- Closes a glue cartridge and lets in the air that drives its piston.
- Datum: top of the cartridge's rim, on the axis; sizes in mm.
- Cartridge bore 22.6, rim 29; the piston starts 21 below the datum.
- An insulating washer, 22 x 28 and 1.5 thick, lies between rim and cap.
- Air to 7 bar, so 281 N of lift, through a side fitting: M5, sealing face 9.6 across, for a 6 mm tube. It stands 150 °C.
- A hand screw presses on the axis with 500 to 770 N. Its 6 mm shank, bevelled at 45° to a 4.6 tip, arrives about 29 above the datum, and the clamp's bar starts at 43.5.
- Rim up to 200 °C.
- The cap comes off at every refill; 300 are needed a year.

It has to seal by hand, every time. A plug reaches 9 mm into the cartridge with an O-ring, 18 x 2.5 mm, on an 18.5 mm groove floor; in the 22.6 mm bore that squeezes it by 18 %. The plug itself is 21.8 mm, so an air gap of 0.4 mm keeps the hot wall off the metal.

The 28 mm body stands on the insulating washer only, which protects the fitting. A 3 mm hole rises through the plug and meets the M5 side port 9.5 mm above the rim.

On top, a 12 mm stem lifts the seat to the hand screw. It ends in a 90° dimple, 9 mm wide, which centres the bevelled tip even if the cap is put on carelessly. The bevel bears there on 11.7 mm² in plan, so 770 N gives 66 MPa, well under the yield of 6061-T6. I turn it from 6061-T6 bar, plug and groove in one chucking; only the air port needs the mill. Then it is anodised gold.

CAD program (build123d, mm):

```python
"""Pressure cap."""

import math
from build123d import *

COLUMN_Y = 336
MOTOR_W = -41
PLATE_T = 10
EAR_H = 18
STRIP_W0 = PLATE_T + 2
X_POSE = -63
X_FACE_Y = COLUMN_Y + STRIP_W0
Z_FACE_Y = X_FACE_Y - EAR_H + MOTOR_W
HEAD_T = 10
HEAD_Y = Z_FACE_Y - EAR_H - HEAD_T
BARREL_Z = 398
JACKET_FLAT = 30.5
EDGE = 0.6
BREAK_T = 10
BARREL_Y = HEAD_Y - BREAK_T - JACKET_FLAT
NECK_H = 5
CARTRIDGE_RIM = 2
LIFTER_T = 6
CAP_Z = NECK_H + LIFTER_T + CARTRIDGE_RIM
CAP_D, CAP_H, STEM_D, STEM_H, AIR_Z, AIR_ANGLE = 28, 19, 12, 12, 9.5, 155
CAP_PLUG_D = 21.8
CAP_WASHER_T = 1.5
PLUG_L = 9
DIMPLE_D = 9
AIR_D = 3
AIR_END = AIR_Z + 3
GROOVE = (18.5, -6.5, -3.2)  # diameter, from, to: squeezes the O-ring by 18 %
PITCH = {3: 0.5, 4: 0.7, 5: 0.8, 6: 1, 8: 1, 10: 1.5, 12: 1, 16: 1}
POINT = math.tan(math.radians(20))
CUT = Mode.SUBTRACT


def facing(way, points):
    """Places at the points, with z along way."""
    return [Plane(p, (0, 1, 0) if abs(way[0]) > 0.5 else (1, 0, 0), way).location for p in points]


def within(frame, places):
    return [frame * p for p in places]


def own(at, places):
    """The places in the coordinates of the piece that stands at at."""
    return within(at.inverse(), places)


def raised(places, by):
    return [p * Pos(0, 0, by) for p in places]


BARREL_AT = Pos(X_POSE, BARREL_Y, BARREL_Z)
CAP_AT = BARREL_AT * Pos(0, 0, CAP_Z) * Rot(0, 0, AIR_ANGLE)
CAP_FITTING = CAP_AT * facing((1, 0, 0), [(CAP_D / 2 - 1, 0, AIR_Z)])[0]


def turned(profile):
    """A round solid from its (radius, z) outline."""
    return Solid.revolve(Face(Wire.make_polygon([(r, 0, z) for r, z in profile])), 360, Axis.Z)


def sunk(places, profile):
    with Locations(*places):
        add(turned(profile), mode=CUT)


def drilled(places, d, depth, blind=False):
    sunk(places, [(0, 0), (d / 2, 0), (d / 2, -depth), (0, -depth - blind * d / 2 * POINT)])


def tapped(places, size, depth, blind=False):
    """Threads lie at the major diameter; a blind one is drilled two pitches deeper."""
    if not blind:
        return drilled(places, size, depth)
    core, deep = (size - PITCH[size]) / 2, depth + 2 * PITCH[size]
    sunk(places, [(0, 0), (size / 2, 0), (size / 2, -depth), (core, -depth), (core, -deep), (0, -deep - core * POINT)])


def revolved(outline):
    with BuildSketch(Plane.XZ, mode=Mode.PRIVATE) as s:
        Polygon(*outline, align=None)
    revolve(s.sketch, Axis.Z)


def cap_outline():
    plug, r, stem, top = CAP_PLUG_D / 2, CAP_D / 2, STEM_D / 2, CAP_H + STEM_H
    groove = [(plug, GROOVE[1]), (GROOVE[0] / 2, GROOVE[1]), (GROOVE[0] / 2, GROOVE[2]), (plug, GROOVE[2])]
    outside = [(r, CAP_WASHER_T), (r, CAP_H - EDGE), (r - EDGE, CAP_H), (stem, CAP_H), (stem, top - EDGE), (stem - EDGE, top)]
    return [(0, -PLUG_L), (plug - EDGE, -PLUG_L), (plug, 2 * EDGE - PLUG_L), *groove, (plug, CAP_WASHER_T), *outside, (DIMPLE_D / 2, top), (0, top - DIMPLE_D / 2)]


with BuildPart() as p:
    revolved(cap_outline())
    drilled(facing((0, 0, -1), [(0, 0, -PLUG_L)]), AIR_D, PLUG_L + AIR_END, blind=True)
    port = own(CAP_AT, [CAP_FITTING])
    drilled(raised(port, 1), 10, 1)
    tapped(port, 5, 6)
    drilled(port, 5 - PITCH[5], CAP_D / 2 - 1, blind=True)

result = p.part
```
